The open position of a circuit breaker is set by the oil buffer that stops its main shaft, and welding tolerances make that height differ from frame to frame. Design the piece that corrects it, so that the contact gap comes out at 9 mm, give or take 1. It lies between a flat steel pad and the buffer's foot. The foot measures 26 by 52 mm with 5 mm corners, and two M5 screws pass through it, 20 mm either side of its centre on the long axis. A wall stands 13.7 mm from that centre, beside the long edge. It takes the blow of every opening, 10,000 in all, on 1,500 breakers a year.

This is a plain shim of DC01 sheet, laser-cut and zinc-plated. The nominal thickness is 1 mm. The fitter measures the gap and picks from 0.5 to 2 mm, and laser cutting makes every thickness from the same drawing without a tool.

It covers the whole foot, 26 by 52 mm with 5 mm corners. A smaller shim, or loose washers at the screws, would leave the foot unsupported under the buffer, where the blow comes down. The long edge stays 0.7 mm clear of the wall.

Two closed 5.5 mm holes, 40 mm apart, let the M5 screws through. Open slots would make it quicker to change, but a shim that is hammered 10,000 times could then creep out if a screw worked loose.

The model, in CadQuery:

```python
"""Buffer shim. Sets the open stop, and with it the contact gap."""

import cadquery as cq

SIDES = (-1, 1)
SHIM_T = 1
BUFFER_D = 25
BUFFER_FOOT_L = 52
BUFFER_HOLES = [(0, s * 20) for s in SIDES]


def buffer_foot(t):
    return (
        cq.Workplane("XY")
        .rect(BUFFER_D + 1, BUFFER_FOOT_L)
        .extrude(t)
        .edges("|Z")
        .fillet(5)
        .cut(cq.Workplane("XY").pushPoints(BUFFER_HOLES).circle(5.5 / 2).extrude(t))
    )


result = buffer_foot(SHIM_T)
```
